- Slides in a groove of an anodised aluminium housing and takes the side thrust of a gripper's drive pin.
- Groove: 13 mm wide, 4.2 deep, straight. The shoe's pin moves 45.4 mm along it.
- At one end of travel, the floor curves inward in a 12.5 mm radius. The arc's centre is 1.7 mm beyond the pin's axis and 11.5 mm in from the floor.
- Pin: 7.99 mm journal, square to the floor, ending 0.4 mm short of it.
- A roller on the same pin ends 4.6 mm from the floor.
- Thrust: 2 kN either way at 8 bar, with the jaws parallel and one alone on the part.
- Two pairs of grooves guide the same yoke at once, so small position errors must not jam it. Groove flanks are true to 0.02 mm either way; the steel yoke's two pin holes, 35 mm apart, each lie within 0.01 mm of their place.
- 2,400 a year; high-pressure grease; 5 to 90 °C.

A round pin end would touch the groove along a line and wear the anodised coat. A block that swivels on the pin lies flat on the flank instead. Phosphor bronze is the softer partner, so the cheap piece wears and not the housing.

It is 20 mm long and 4.4 thick, which leaves 0.1 mm each to floor and roller. About 67 mm² bears on the flank, so 2 kN gives 30 MPa. The groove's floor and the roller keep it on its pin, without a clip.

At 12.88 mm wide it has 0.12 mm of play, which absorbs the errors between the grooves. Between two grooves the flanks can be out by 0.04 mm, the shoes by 0.02 and the pin holes by 0.02, and at 90 °C the aluminium outgrows the steel yoke by 0.03, which makes 0.11 mm. A play of 0.05 mm would be 0.06 mm too little, and the yoke could jam. Both flanks and the 8 mm hole are milled from one zero, flanks held to 0.01 mm.

The back is bevelled at both ends, 4.5 mm long at 30 degrees. Without that, the shoe would run into the curved floor at the end of travel. With both ends alike, either end can go in first, as long as the bevels face the floor.

The part in FreeCAD (millimetres):

```python
"""Guide shoe. It swivels on the end of a drive pin; its groove turns it into line and keeps it on."""

import math

import FreeCAD as App
import Part
from FreeCAD import Vector

BREAK = 0.3  # edge break
GROOVE_W = 13
PIN_D = 8
SHOE_L, SHOE_T, SHOE_R, SHOE_BEVEL_L, SHOE_BEVEL_ANGLE = 20, 4.4, 1, 4.5, 30
SHOE_PLAY = 0.12  # the errors between two grooves reach 0.11 when hot


def hole(shape, point, inward, d, depth, lead=0):
    """A hole with a chamfered mouth, into the metal from a point on a face."""
    shape = shape.cut(Part.makeCylinder(d / 2, depth, point, inward))
    if lead:
        shape = shape.cut(Part.makeCone(d / 2 + lead, d / 2, lead, point, inward))
    return shape


# side profile, bevelled at both ends of the back
x = -GROOVE_W / 2
y = SHOE_L / 2
bevel_z = SHOE_T - SHOE_BEVEL_L * math.tan(math.radians(SHOE_BEVEL_ANGLE))
profile = Part.makePolygon([
    Vector(x, -y, 0),
    Vector(x, y, 0),
    Vector(x, y, bevel_z),
    Vector(x, y - SHOE_BEVEL_L, SHOE_T),
    Vector(x, -y + SHOE_BEVEL_L, SHOE_T),
    Vector(x, -y, bevel_z),
    Vector(x, -y, 0),
])
shoe = Part.Face(profile).extrude(Vector(GROOVE_W, 0, 0))

# outline with rounded corners
width = GROOVE_W - SHOE_PLAY
outline = Part.makeBox(width, SHOE_L, SHOE_T, Vector(-width / 2, -SHOE_L / 2, 0))
corners = [e for e in outline.Edges if e.BoundBox.ZLength > SHOE_T / 2]
outline = outline.makeFillet(SHOE_R, corners)
shoe = shoe.common(outline)

shoe = hole(shoe, Vector(0, 0, 0), Vector(0, 0, 1), PIN_D, SHOE_T, BREAK)

result = shoe.removeSplitter()
Part.show(result)
```
